This part closes the gap between a PVC pressure hull and an acrylic dome at 150 m depth, and carries the electronics bulkhead inside. Taking the hull's end face as datum, the hull is 224 mm outside with a 194 mm seal bore 24 mm deep, which flares to 196 mm over the last 3 mm to its mouth; the dome's flange, 224 mm across, lies 10 mm outside the datum and has a 194 mm bore 10.5 mm deep, which flares to 195 mm over the last 1.5 mm to its mouth. The bulkhead sits 22 mm inside the datum on four M4 screws at 86.5 mm radius, and a surrounding ring sends four radial M4 screws in at 5 mm outside it, both sets at 45, 130, 230 and 315 degrees. The sea presses dome and hull together through the part with up to 60 kN; a camera mount needs a clear opening of 155 mm. The dome must come off without damage, and 60 parts are needed a year.

It must seal on both sides and pass 60 kN straight through. I turn it from thick PVC tube: it adds no metal beside the wet screws, and two turned spigots need no mould at 60 a year.

A 10 mm flange, 223.8 mm across, lies between hull and dome. It bears on the hull's end over about 7,770 mm², so the stress is 7.7 MPa. The 193.8 mm spigots reach 22 mm into the hull and 9.5 mm into the dome. Two O-rings seal the hull and one the dome, all 188 x 3.53 mm. The grooves' floor at 188.1 mm squeezes them by 16% in the 194 mm bores.

The 160 mm bore gives the camera its opening and leaves enough wall for the bulkhead's threads inside the grooves. Two M5 threads through the flange push the dome off once the seat is out of the hull, whose end face covers them till then, and 2 mm chamfers on the flange's edges give a pry tool a start.

CAD program (CadQuery, mm):

```python
"""Dome seat. The hull's end face, the datum, is at z = 421, and the dome lies toward +z."""

from math import radians, tan
import cadquery as cq

PITCH = {2: 0.4, 2.5: 0.45, 3: 0.5, 4: 0.7, 5: 0.8, 6: 1.0, 8: 1.25}  # ISO 261 coarse
CORE = {2: 1.6, 2.5: 2.05, 3: 2.5, 4: 3.3, 5: 4.2, 6: 5.0, 8: 6.8}  # tap drills
HULL_END = 421
LAND_R = 112  # the hull's outside at its end
SEAL_R = 97
DOME_AT = 435
SEAT_FROM, SEAT_FACE, SEAT_TO, SEAT_BORE_R = 399, 431, 440.5, 80
HULL_GROOVE_R = 94.05
HULL_GROOVE = 4.8
HULL_ORINGS_AT = (405, 414, DOME_AT)
RING_SEAT_SCREWS_AT = 426
KEYED = (45, 130, 230, 315)  # unevenly spaced, so that bulkhead, seat and ring go together one way only
DOME_JACK_R, PRY_CHAMFER = 104.5, 2  # threads in the seat that push the dome off
BULKHEAD_SCREW_R = 86.5


def tapped_hole(d, depth):
    """A tapped blind hole along -z. It has its thread to depth, and its core runs on below."""
    r, core, over = d / 2, CORE[d] / 2, 2
    core_depth = depth + round(2 * PITCH[d] + 0.5)
    point = core * tan(radians(31))
    return (
        cq.Workplane("XZ")
        .polyline([(0, over), (r, over), (r, -depth), (core, -depth), (core, -core_depth), (0, -core_depth - point)])
        .close()
        .revolve(360, (0, 0, 0), (0, 1, 0))
    )


SEAT_R = LAND_R - 0.1
spigot = SEAL_R - 0.12

flange = (
    cq.Workplane("XY", origin=(0, 0, HULL_END))
    .circle(SEAT_R)
    .extrude(SEAT_FACE - HULL_END)
    .edges("%CIRCLE")
    .chamfer(PRY_CHAMFER)
)
seat = (
    cq.Workplane("XY", origin=(0, 0, SEAT_FROM))
    .circle(spigot)
    .extrude(SEAT_TO - SEAT_FROM)
    .union(flange)
    .faces(">Z")
    .workplane(origin=(0, 0, 0))
    .hole(2 * SEAT_BORE_R)
    .faces("<Z or >Z")
    .edges()
    .chamfer(1)
)

for z in HULL_ORINGS_AT:
    groove = (
        cq.Workplane("XY", origin=(0, 0, z))
        .circle(SEAL_R)
        .circle(HULL_GROOVE_R)
        .extrude(HULL_GROOVE / 2, both=True)
    )
    seat = seat.cut(groove)

ring_screw = tapped_hole(4, 9.5).rotate((0, 0, 0), (0, 1, 0), 90).translate((SEAT_R, 0, RING_SEAT_SCREWS_AT))
bulkhead_screw = tapped_hole(4, 13.5).rotate((0, 0, 0), (1, 0, 0), 180).translate((BULKHEAD_SCREW_R, 0, SEAT_FROM))
for angle in KEYED:
    seat = seat.cut(ring_screw.rotate((0, 0, 0), (0, 0, 1), angle))
    seat = seat.cut(bulkhead_screw.rotate((0, 0, 0), (0, 0, 1), angle))

jacks = (
    cq.Workplane("XY", origin=(0, 0, HULL_END - 1))
    .pushPoints([(0, DOME_JACK_R), (0, -DOME_JACK_R)])
    .circle(5 / 2)
    .extrude(SEAT_FACE - HULL_END + 2)
)
result = seat.cut(jacks)
```
